On top of a robot's turret, motor leads rise beside a swinging crank, and something must keep the two apart. Origin: the swing axis, at the height of a milled pad; z up.

- Pad: x from −85 to 85, y from −152 to −72, but only within 143 mm of the axis, where the round boss under it ends; with two M8 threads, 13 mm deep, at x = ±30, y = −105.
- The leads rise round the axis within 45 mm of it. The pipe they leave has a flange of 67 mm radius, 8 mm high.
- The crank's inner face moves in the plane y = −180.
- The leads lean on the part with about 50 N and need two places for cable ties.
- Splash water. 400 a year.

A fence with a foot is enough, so this is one piece of 2 mm DC01 sheet, laser-cut, folded once and painted.

The foot is 47 mm wide and lies on the pad, with two 9 mm holes for the M8 screws. The upright stands at y = −78. That clears the pipe's flange by 11 mm and leaves about 100 mm to the crank. It is 140 mm wide and 175 mm high.

The worst push comes at the top edge: 50 N × 173 mm on a section of 140 × 2² / 6 = 93 mm³ gives 93 MPa at the bend, which mild sheet bears without a rib. Two more 9 mm holes near one edge, 90 and 150 mm up, take the ties. They have the same size as the screw holes, and the sheet's outer edges are broken so they don't nick a lead.

The part in FreeCAD (millimetres):

```python
"""Cable bracket, drawn with its width along Z: X, Y and Z here are the brief's y, z and x."""

import math
import FreeCAD as App
import Part
from FreeCAD import Vector

SHEET, SHEET_R, EDGE_BREAK = 2, 2, 0.4
CLEAR = {4: 4.5, 6: 6.6, 8: 9, 10: 11, 12: 13.5, 16: 17.5, 20: 22}
BRACKET_Y, TIE_HOLES = -78, [(90, -50), (150, -50)]  # the bracket fences the harness off from the crank


def break_edges(piece, start, end, others):
    """Breaks the cut edges on both ends of a plate, tube or folded sheet that stands along Z, and these others."""
    rims = [e for e in piece.Edges if min(abs(e.CenterOfMass.z - start), abs(e.CenterOfMass.z - end)) < 1e-4]
    return piece.makeChamfer(EDGE_BREAK, rims + others)


def bent_section(points, z):
    """The section of a sheet whose outside follows the points, turning left."""
    (x0, y0), (x1, _), (_, y1) = points  # one square bend, from +X to +Y
    outer_r = SHEET_R + SHEET
    cx, cy = x1 - outer_r, y0 + outer_r
    k = math.sqrt(0.5)

    def line(a, b):
        return Part.LineSegment(Vector(*a, z), Vector(*b, z)).toShape()

    def arc(a, r, b):
        return Part.Arc(Vector(*a, z), Vector(cx + r * k, cy - r * k, z), Vector(*b, z)).toShape()

    return Part.Face(Part.Wire([
        line((x0, y0), (cx, y0)),
        arc((cx, y0), outer_r, (x1, cy)),
        line((x1, cy), (x1, y1)),
        line((x1, y1), (x1 - SHEET, y1)),
        line((x1 - SHEET, y1), (x1 - SHEET, cy)),
        arc((x1 - SHEET, cy), SHEET_R, (cx, y0 + SHEET)),
        line((cx, y0 + SHEET), (x0, y0 + SHEET)),
        line((x0, y0 + SHEET), (x0, y0)),
    ]))


BRACKET_SCREWS = [(-30, -105), (30, -105)]
section, start, end = [(-125, 0), (BRACKET_Y, 0), (BRACKET_Y, 175)], -70, 70  # a sheet's outside from start to end along Z

part = bent_section(section, start).extrude(Vector(0, 0, end - start))
free = [
    e for e in part.Edges
    if e.BoundBox.ZLength > 1
    and any(math.dist((e.CenterOfMass.x, e.CenterOfMass.y), tip) < 2 * SHEET for tip in (section[0], section[-1]))
]
part = break_edges(part, start, end, free)

r = CLEAR[8] / 2
holes = [Part.makeCylinder(r, 3 * SHEET, Vector(y, -SHEET, x), Vector(0, 1, 0)) for x, y in BRACKET_SCREWS]
holes += [Part.makeCylinder(r, 3 * SHEET, Vector(BRACKET_Y + SHEET, along, z), Vector(-1, 0, 0)) for along, z in TIE_HOLES]

result = part.cut(holes)
Part.show(result)
```
